A robot's turret needs a swinging stop that lets it make one full turn and then blocks it. The stop hangs from a bracket on a 20 mm shoulder screw, 25 mm long under the bracket's face, 222 mm from the turret's axis; take that face as datum. A fixed pin 30 mm across, on a 272 mm radius, passes from 6 to 26 mm below the datum and pushes the stop 36° to either side. There it must rest on the bracket's two flat horns, which rise 12 mm from the datum to the underside of the bracket's plate and run from 20 to 46 mm out from the pivot. They have 1.5° of draft, and lie 10.5 mm from the stop's own centreline at the datum and 10.2 mm at the plate. The turret can push with 6,250 N m. Two return springs hook onto M5 posts 62 mm either side of the pivot. The base's blocks come up to 31 mm below the datum. It hangs in dust, and may be spent in a crash; 800 a year.

The pin pushes with 6,250 / 0.272 = 23 kN, or about 28 kN square to the slanted finger. So that the pivot need do little more than keep the dog from tipping, a solid lug on top of the finger, 24 to 46 mm out, lands on the horn close to where the pin presses. The pin presses 42 mm out and the middle of the lug's flat lies 35 mm out, so the horn bears 28 x 42 / 35 = 34 kN, and the pivot the 6 kN between them. On the flat, 16 by 11 mm, 34 kN is about 190 MPa, which ductile iron bears, and iron that yields before it shatters suits a part meant to be replaced after a crash.

I sand-cast it in one piece. The parting plane lies where the lug meets the 26.5 mm thick body, and both taper 1.5° away from it, so the pattern draws without a core. Two arms reach out to the springs and carry the M5 threads. Only the holes are machined: the pivot is reamed to 20 mm, and a shallow spot face leaves 24.5 mm under the 25 mm shoulder, so the dog swings freely when the screw is tight.

CAD program (CadQuery, mm):

```python
"""Stop dog. Swings aside on the base's pin, so that the turret makes a full turn before it blocks; two springs bring it back. When it blocks,
its lug passes the turret's peak torque from the pin into the bracket's horn. After a crash at speed, dog, bracket and pin are replaced.
Drawn in place, z up: the turret's axis is x = y = 0, and the bracket's face, the brief's datum, lies at z = 228."""

import math
import cadquery as cq

DRAFT = 1.5
PITCH = {4: 0.7, 5: 0.8, 6: 1, 8: 1.25, 10: 1.5, 12: 1.75, 16: 2, 20: 2.5}
TAP_DRILL = {4: 3.3, 5: 4.2, 6: 5, 8: 6.8, 10: 8.5, 12: 10.2, 16: 14, 20: 17.5}


def outline(z, corners, inset=0):
    """A wire at a level, through corners of (x, y, radius)."""
    wire = cq.Wire.makePolygon([cq.Vector(x, y, z) for x, y, r in corners], close=True)
    if inset:
        wire = wire.offset2D(-inset, "intersection")[0]
    face = cq.Face.makeFromWires(wire)
    for x, y, r in corners:
        spot = cq.Vector(x, y, z)
        nearest = min(face.Vertices(), key=lambda v: (v.Center() - spot).Length)
        face = face.fillet2D(max(r - inset, min(r, 3)), [nearest])
    return face.outerWire()


def drafted(z0, z1, corners, full):
    """An outline that has its full size at one end, and narrows by the draft toward the other."""
    wires = [outline(z, corners, abs(z - full) * math.tan(math.radians(DRAFT))) for z in (z0, z1)]
    return cq.Workplane(obj=cq.Solid.makeLoft(wires, True))


DOG_PIVOT = (222, 0)
BRACKET_Z = (228, 240)
DOG_Z = (201, 227.5)
PIVOT_SHOULDER = (20, 25)
PIVOT_HEAD = (30, 14)
DOG_HALF = [(66, 10, 5), (23, 12, 6), (14, 23, 6), (12, 70, 8), (-12, 70, 8), (-14, 23, 6), (-23, 10, 6)]
DOG_PLAN = DOG_HALF + [(x, -y, r) for x, y, r in reversed(DOG_HALF)]
DOG_LUG, DOG_LUG_TOP = (24, 46, 10.5), 239                                           # on the finger: from, to, half its width
DOG_POSTS = [(DOG_PIVOT[0], -62), (DOG_PIVOT[0], 62)]
POST_THREAD, POST_LENGTH = 5, 8


def dog_casting():
    start, end, half = DOG_LUG
    x0, x1 = DOG_PIVOT[0] + start, DOG_PIVOT[0] + end
    dog = drafted(*DOG_Z, [(DOG_PIVOT[0] + x, y, r) for x, y, r in DOG_PLAN], DOG_Z[1])
    lug = drafted(DOG_Z[1], DOG_LUG_TOP, [(x0, -half, 3), (x1, -half, 3), (x1, half, 3), (x0, half, 3)], DOG_Z[1])
    return dog.union(lug)


# the pivot's bore, with a recess for its head in the underside
underside = cq.Workplane(cq.Plane(origin=(0, 0, DOG_Z[0]), xDir=(1, 0, 0), normal=(0, 0, -1)))
head_depth = BRACKET_Z[0] - PIVOT_SHOULDER[1] - DOG_Z[0]
piece = (
    dog_casting()
    .copyWorkplane(underside)
    .pushPoints([DOG_PIVOT])
    .cboreHole(PIVOT_SHOULDER[0], PIVOT_HEAD[0] + 2, head_depth)
)

# the spring posts' threads, at their major diameter, above the tap drill
thread_length = POST_LENGTH + 2
result = (
    piece
    .copyWorkplane(cq.Workplane("XY", origin=(0, 0, DOG_Z[1])))
    .pushPoints(DOG_POSTS)
    .cboreHole(TAP_DRILL[POST_THREAD], POST_THREAD, thread_length, depth=thread_length + 2 * PITCH[POST_THREAD])
)
```
